This fitting turns an open fibre raceway 45 degrees downhill between two couplers. Heights are from the cable-side floor at each end face, widths from the centreline.

- Channel: 240 mm wide at the floor, wall tops at +98.
- Four T-slots per end for 30 mm long keys: one each side, centred at +71.5, mouth 139 out; two below, 86 either side, mouths at −20.
- Slot widths from the mouth inward: 13 for 3 mm, 20 for 6, 13 for 2, then 20 for at least 2.
- Cover tongue each side at mid-bend: 12 wide, 2 thick, 8 mm hole centred 14 below the wall top, springs out 3.
- Cords: laid in from above, 30 mm minimum bend radius, no snags.
- Loads: 50 N of cable, 250 N outward per key.
- 0 to 50 °C, UL 94 V-0.
- 10,000 a year; mould slides travel only square to the opening direction.

Cords rest on the floor as it turns downhill, so its 32 mm radius sets their bend, and every rail goes outside the channel. I mould the elbow in one piece from rigid flame-retardant PVC, with 3.3 mm floor and walls. The mould opens along the bisector, and the walls lean out 2 degrees to release.

Both legs then slope 22.5 degrees, where no slide of ours can follow the slots. The rails are therefore moulded about 6 mm thick with 13 mm mouths only, and the wider grooves are milled. At 250 N the 2.5 mm webs see about 14 MPa, but the side walls and the floor need the coupler's support. Without it the lower keys, 34 mm in from the walls, would bend the floor of a 58 mm leg to about 80 MPa, and rigid PVC yields at about 45. The slots are at least 33 mm long, and flare at the end face to lead the keys in.

Each flange has a 14.5 mm window at the crown for the cover's tongue. A domed pip inside it, 7 mm across and 2 mm high, enters the hole.

CAD program (FreeCAD, mm):

```python
"""Elbow. The origin lies on the axis of the bend, under the floor, with z up along the bisector.
Every _R is measured from that axis, so the brief's heights start at FLOOR_R."""

import math
import FreeCAD as App
import Part
from FreeCAD import Vector

BEND = 45
LEG = 58                            # straight length at each end
WIDTH = 240                         # between the walls, at the floor
WALL = 3.3                          # floor and walls
FLOOR_R = 32                        # cable side: over the 30 mm that fibre may be bent to
TOP_R = 130
BLEND = 12                          # floor into wall
LEAN = 2                            # the walls open outward
EDGE = 1                            # round on wall tops and flanges, and at the roots of rails
EASE_H, EASE_L = 0.5, 1.5           # the floor is eased at each end, so that a cord meets no edge at a joint
DRAFT, CORE_DRAFT, SHUT_DRAFT = 1, 0.6, 3
FLANGE_R = 116
WINDOW_L = 14.5
PIP_D, PIP_H = 7, 2                 # a low dome, so that a tongue rides on and off
END_H = 118                         # the coupler's height from the wall tops to the tips of the floor rails
SLOT_W, MOUTH_W = 20, 13
WEB_T, LIP_T = 2.5, 3
KEY_H, INNER_LIP_T = 6, 2           # the key's track, and the second lip behind it
LEAD_L, LEAD_ANGLE = 3, 15          # the slot's sides flare at the end face
SIDE_PAIR_H = 13                    # how far flange and side rail stand off the wall
SIDE_RAIL_L, RAIL_CORNER = 33, 3    # along its lower edge, and the round at its inner end
FLOOR_PAIR_X = 86
FLOOR_RAIL_L = 40                   # at its tip
RIB_H = 2.5                         # ribs that link the floor rails round the bend
PAD_D, PAD_H = 10, 2
DIMPLE_D, BALL_D = 8, 16            # left by the ball mill that takes the sprue off
PAIR_W = SLOT_W + 2 * WEB_T
UNDER_R = FLOOR_R - WALL
TIP_R = TOP_R - END_H
FLOOR_PAIR_H = UNDER_R - TIP_R
FLANGE_UNDER_R = FLANGE_R - WEB_T
SLOT_R = FLANGE_R - PAIR_W / 2
RAIL_R = FLANGE_R - PAIR_W
BALL_Z = UNDER_R - PAD_H - math.sqrt(BALL_D ** 2 - DIMPLE_D ** 2) / 2
INWARD = Vector(0, math.cos(math.radians(BEND / 2)), math.sin(math.radians(BEND / 2)))      # along the near leg
OUTWARD = Vector(0, -math.sin(math.radians(BEND / 2)), math.cos(math.radians(BEND / 2)))    # from the axis, square to the near leg
END = INWARD * -LEG                                                 # where the near end face meets the middle and the axis' level


def tan(degrees):
    return math.tan(math.radians(degrees))


def wall_x(r, out=0):
    """Half the width at r, that far out from the wall's cable side."""
    return WIDTH / 2 + (r - FLOOR_R) * tan(LEAN) + out


def lip_x(r):
    """Half the width at r to the inner face of the flange's lip."""
    return wall_x(FLANGE_R, WALL + SIDE_PAIR_H - LIP_T) + (FLANGE_R - r) * tan(CORE_DRAFT)


def edge_x(r):
    """The same to the outer faces of flange and side rail."""
    return wall_x(FLANGE_R, WALL + SIDE_PAIR_H) - (FLANGE_R - r) * tan(CORE_DRAFT)


ROOT_X = wall_x(FLANGE_R, WALL)                                     # the flat bottom of a side slot
SIDE_REACH = SIDE_RAIL_L + PAIR_W * tan(BEND / 2 + SHUT_DRAFT)      # how far in from the end face the slots run
FLOOR_REACH = FLOOR_RAIL_L + FLOOR_PAIR_H * tan(BEND / 2 + SHUT_DRAFT)


def at(x, r, s=0):
    """The point at x across and r from the axis, that far in from the near end face."""
    return END + Vector(x, 0, 0) + OUTWARD * r + INWARD * s


def mirrored(points):
    """The same points on the left."""
    return [(-x, r) for x, r in points]


def rounded(points, rounds={}):
    """Face in the near end's plane with these corners, and a round at each that has a radius in rounds."""
    corners = [at(*point) for point in points]
    turns = []
    for i, corner in enumerate(corners):
        radius = rounds.get(points[i], 0)
        if not radius:
            turns.append([corner])
            continue
        back = (corners[i - 1] - corner).normalize()
        ahead = (corners[(i + 1) % len(corners)] - corner).normalize()
        half = back.getAngle(ahead) / 2
        length = radius / math.tan(half)
        middle = (back + ahead).normalize() * (radius / math.sin(half) - radius)
        turns.append([corner + back * length, corner + middle, corner + ahead * length])
    edges = []
    for turn, following in zip(turns, turns[1:] + turns[:1]):
        if len(turn) == 3:
            edges.append(Part.Arc(*turn).toShape())
        edges.append(Part.makeLine(turn[-1], following[0]))
    return Part.Face(Part.Wire(edges))


def behind_lip(low, high):
    """Section of the room between the wall and the flange's lip."""
    return [(wall_x(low, WALL), low), (lip_x(low), low), (lip_x(high), high), (wall_x(high, WALL), high)]


def side_mouth(depth=2 * SIDE_PAIR_H):
    """Section of the opening between flange and side rail."""
    half = MOUTH_W / 2
    wide = half + depth * tan(CORE_DRAFT)
    return [(ROOT_X, SLOT_R - half), (ROOT_X + depth, SLOT_R - wide), (ROOT_X + depth, SLOT_R + wide), (ROOT_X, SLOT_R + half)]


def floor_pair(gap, depth):
    """Sections of two ribs or rails under the floor, with this gap between their roots."""
    root = PAIR_W / 2 + FLOOR_PAIR_H * tan(DRAFT)
    rib = [(gap / 2, 0), (gap / 2 + depth * tan(CORE_DRAFT), -depth), (root - depth * tan(DRAFT), -depth), (root, 0)]
    inner = [(FLOOR_PAIR_X - x, UNDER_R + y) for x, y in reversed(rib)]
    outer = [(FLOOR_PAIR_X + x, UNDER_R + y) for x, y in rib]
    return inner, outer


def section():
    """Floor, walls, lipped flanges and ribs."""
    inside, outside = (wall_x(FLOOR_R), FLOOR_R), (wall_x(UNDER_R, WALL), UNDER_R)
    top = [(ROOT_X - (TOP_R - FLANGE_R) * tan(DRAFT), TOP_R), (wall_x(TOP_R), TOP_R)]
    flange_edge = (edge_x(FLANGE_R), FLANGE_R)
    inner_rib, outer_rib = floor_pair(SLOT_W, RIB_H)
    right = [
        *inner_rib, *outer_rib, outside,
        (wall_x(FLANGE_UNDER_R, WALL), FLANGE_UNDER_R), (lip_x(FLANGE_UNDER_R), FLANGE_UNDER_R),
        (lip_x(SLOT_R), SLOT_R), (edge_x(SLOT_R), SLOT_R), flange_edge,
        (ROOT_X, FLANGE_R), *top, inside,
    ]
    edges = [flange_edge, *top, inner_rib[0], outer_rib[-1]]
    rounds = {}
    for corners, radius in (([inside], BLEND), ([outside], BLEND + WALL), (edges, EDGE)):
        rounds.update(dict.fromkeys([*corners, *mirrored(corners)], radius))
    profile = rounded([*right, *reversed(mirrored(right))], rounds)
    return profile.cut([rounded(side_mouth()), rounded(mirrored(side_mouth()))]).Faces[0]


def along_leg(across, length, r):
    """A section drawn along the near leg, this long at r. Its inner end rises along the bisector of the bend, with draft."""
    start, stop = (length + (level - r) * tan(BEND / 2 + SHUT_DRAFT) for level in (TIP_R, TOP_R))
    corners = [at(0, TIP_R, -LEG), at(0, TIP_R, start), at(0, TOP_R, stop), at(0, TOP_R, -LEG)]
    room = Part.Face(Part.makePolygon([*corners, corners[0]])).extrude(Vector(2 * WIDTH, 0, 0))
    return across.extrude(INWARD * LEG).common(room)


def side_rail():
    """The near right side rail and the flange's pad over it, before they are grooved."""
    root_r = RAIL_R - SIDE_PAIR_H * tan(DRAFT)
    root, foot_r = (wall_x(root_r, WALL), root_r), root_r - WEB_T
    points = [
        (wall_x(foot_r), foot_r), (wall_x(foot_r, WALL), foot_r), root, (edge_x(RAIL_R), RAIL_R),
        (edge_x(FLANGE_UNDER_R), FLANGE_UNDER_R), (wall_x(FLANGE_UNDER_R), FLANGE_UNDER_R),
    ]
    profile = rounded(points, {root: EDGE}).cut(rounded(side_mouth())).Faces[0]
    rail = along_leg(profile, SIDE_RAIL_L, RAIL_R)
    corner = at(edge_x(RAIL_R), RAIL_R + WEB_T, SIDE_RAIL_L + WEB_T)
    edge = min(rail.Edges, key=lambda e: e.CenterOfMass.distanceToPoint(corner))
    return rail.makeFillet(RAIL_CORNER, [edge])


def slot_side(length):
    """One side of a slot, as (in from the end face, off its middle)."""
    return [(0, SLOT_W / 2 + LEAD_L * tan(LEAD_ANGLE)), (LEAD_L, SLOT_W / 2), (length, SLOT_W / 2)]


def tracks(height):
    """The two grooves of rails this high, as heights over the slot's bottom: the key's, and the one behind the second lip."""
    under_lip = height - LIP_T
    return (under_lip - KEY_H, under_lip), (0, under_lip - KEY_H - INNER_LIP_T)


def grooves(bottom, normal, height, length):
    """Both grooves of the slot with its bottom here, open along the normal."""
    side = slot_side(length)
    aside = normal.cross(INWARD)
    room = []
    for low, high in tracks(height):
        corners = [
            bottom + normal * low + INWARD * s + aside * off
            for s, off in [*[(s, -off) for s, off in side], *reversed(side)]
        ]
        room.append(Part.Face(Part.makePolygon([*corners, corners[0]])).extrude(normal * (high - low)))
    return room


def both_ends(*parts):
    """Features of the near end, at both."""
    return [*parts, *[part.mirror(Vector(0, 0, 0), Vector(0, 1, 0)) for part in parts]]


def both_sides(*parts):
    """Features of the right side, on both."""
    return [*parts, *[part.mirror(Vector(0, 0, 0), Vector(1, 0, 0)) for part in parts]]


def four(*parts):
    """Features of one corner, at all four."""
    return both_sides(*both_ends(*parts))


def round_bend(profile):
    """A section drawn at the near end, taken round the bend."""
    return profile.translated(INWARD * LEG).revolve(Vector(0, 0, 0), Vector(-1, 0, 0), BEND)


def moulding():
    """The elbow as it leaves the mould."""
    profile = section()
    near, far = both_ends(profile.extrude(INWARD * LEG))
    elbow = near.multiFuse([round_bend(profile), far])
    elbow = elbow.multiFuse(four(side_rail()))
    for rail in floor_pair(MOUTH_W, FLOOR_PAIR_H):
        elbow = elbow.multiFuse(four(along_leg(rounded(rail), FLOOR_RAIL_L, TIP_R)))

    # At the crown of each flange, a window from wall to lip, and in it a domed pip
    crown = Part.makeBox(2 * WIDTH, WINDOW_L, 2 * TOP_R, Vector(-WIDTH, -WINDOW_L / 2, -TOP_R))
    window = round_bend(rounded(behind_lip(FLANGE_UNDER_R, FLANGE_R + EDGE))).common(crown)
    elbow = elbow.cut(both_sides(window))
    dome_r = (PIP_D ** 2 / 4 + PIP_H ** 2) / (2 * PIP_H)
    pip = Part.makeSphere(dome_r, Vector(ROOT_X + PIP_H - dome_r, 0, FLANGE_R), Vector(1, 0, 0), 15, 90, 360)
    elbow = elbow.multiFuse(both_sides(pip))

    # The floor's eased ends, which run out in the blends
    low, high = FLOOR_R - EASE_H, FLOOR_R - EASE_H + 3 * BLEND
    rim = [(-WIDTH / 2, low), (WIDTH / 2, low), (WIDTH / 2, high), (-WIDTH / 2, high)]
    ease = rounded(rim, dict.fromkeys(rim, BLEND)).extrude(INWARD * (2 * EASE_L) + OUTWARD * (2 * EASE_H))
    elbow = elbow.cut(both_ends(ease))

    # The sprue's pad
    pad_h = PAD_H + WALL / 2
    pad = Part.makeCone(PAD_D / 2, PAD_D / 2 + pad_h * tan(DRAFT), pad_h, Vector(0, 0, UNDER_R - PAD_H))
    return elbow.fuse(pad)


# The shop's slides can't follow the sloping legs, so the slots' grooves are milled and have no draft
result = (
    moulding()
    .cut(four(*grooves(at(ROOT_X, SLOT_R), Vector(1, 0, 0), SIDE_PAIR_H, SIDE_REACH)))
    .cut(four(*grooves(at(FLOOR_PAIR_X, UNDER_R), OUTWARD * -1, FLOOR_PAIR_H, FLOOR_REACH)))
    .cut(Part.makeSphere(BALL_D / 2, Vector(0, 0, BALL_Z), Vector(0, -1, 0), -90, 90, 360))
    .removeSplitter()
)
Part.show(result)
```
